We need a true seat for a profile rail on the front of a welded tube beam, whose wall is 5 mm thick and whose face won't be flat. The rail runs level, 2460 mm long and 23 mm wide, and its base must lie 6.5 mm off the beam's nominal face. Its M6 screws are 60 mm apart, 41 in all, the first 30 mm from the end. They reach 12 mm below the rail's base. The ball blocks running on the rail are 48 mm wide, and their undersides pass 5.5 mm above its base.

A travelling mast hangs on two of these blocks. It can put 5.3 kN on the rail downwards, across its length, and pulls it away from the beam with 2.5 kN. This rail is the datum that a second one is set to, so it must come out straight. The hall is damp. Quantity: 15 a year.

The seat can only be true if it is cut after welding. I start with S235 flat bar, 31.75 × 9.5 mm, stitch-weld it to the beam and mill the seat down to 6.5 mm. That takes off 3 mm where the beam is true, and more or less where it bows. Not all of it is allowance, since the same 3 mm makes the shoulder: before milling, the beam must be straightened to within 1 mm either way along the pad.

I don't mill the full width. A strip 6.75 mm wide stays standing along the lower edge as a shoulder. The rail is pushed against it, which lines the rail up, and the mast's weight then presses the rail onto it. The shoulder is nominally 3 mm high, so it passes 2.5 mm under the ball blocks. Its top isn't milled and follows the beam, so it may come out 2 to 4 mm high, and then clears the blocks by at least 1.5 mm. Under two blocks of 84 mm, 5.3 kN on 3 mm is about 10 N/mm², and on 2 mm about 16 N/mm².

On the other side the seat runs 2 mm past the rail. The 41 holes are tapped M6 through the pad, so the screws hold in its 6.5 mm and then in the beam behind.

Against the damp, the gaps between the stitches are sealed and the pad is painted with the beam. The milled seat and the shoulder's face stay free of paint, and are greased before the rail goes on.

CAD program (build123d, mm):

```python
"""Top pad, laid flat: the rail's seat is z = 0, the beam's face is z = -6.5, and -y is down on the machine."""

from build123d import *

Z = Vector(0, 0, 1)
CUT = Mode.SUBTRACT
STANDING = (Align.CENTER, Align.CENTER, Align.MIN)
RAIL_W = 23
RAIL_LENGTH = 2460
RAIL_PITCH = 60
RAIL_HOLES = [RAIL_PITCH * (k + 0.5) - RAIL_LENGTH / 2 for k in range(RAIL_LENGTH // RAIL_PITCH)]
PAD_W, PAD_STOCK, PAD_T, PAD_MARGIN = 31.75, 9.525, 6.5, 2  # the welded bar under a rail, before and after milling


def block(x0, x1, y0, y1, z0, z1, mode=Mode.ADD):
    with Locations(((x0 + x1) / 2, (y0 + y1) / 2, (z0 + z1) / 2)):
        Box(abs(x1 - x0), abs(y1 - y0), abs(z1 - z0), mode=mode)


def rounds(d, points, way, length, mode=Mode.ADD):
    """A cylinder from each point."""
    with Locations(*[Plane(point, z_dir=way) for point in points]):
        Cylinder(d / 2, length, align=STANDING, mode=mode)


def holes(d, points, way, depth):
    rounds(d, points, way, depth, CUT)


shoulder = True

edge = RAIL_W / 2 + PAD_MARGIN
with BuildPart() as pad:
    block(-RAIL_LENGTH / 2, RAIL_LENGTH / 2, edge - PAD_W, edge, -PAD_T, PAD_STOCK - PAD_T)
    block(-RAIL_LENGTH / 2, RAIL_LENGTH / 2, -RAIL_W / 2 if shoulder else edge - PAD_W, edge, 0, PAD_STOCK, CUT)
    holes(6, [(x, 0, 0) for x in RAIL_HOLES], -Z, PAD_T)

result = pad.part
```
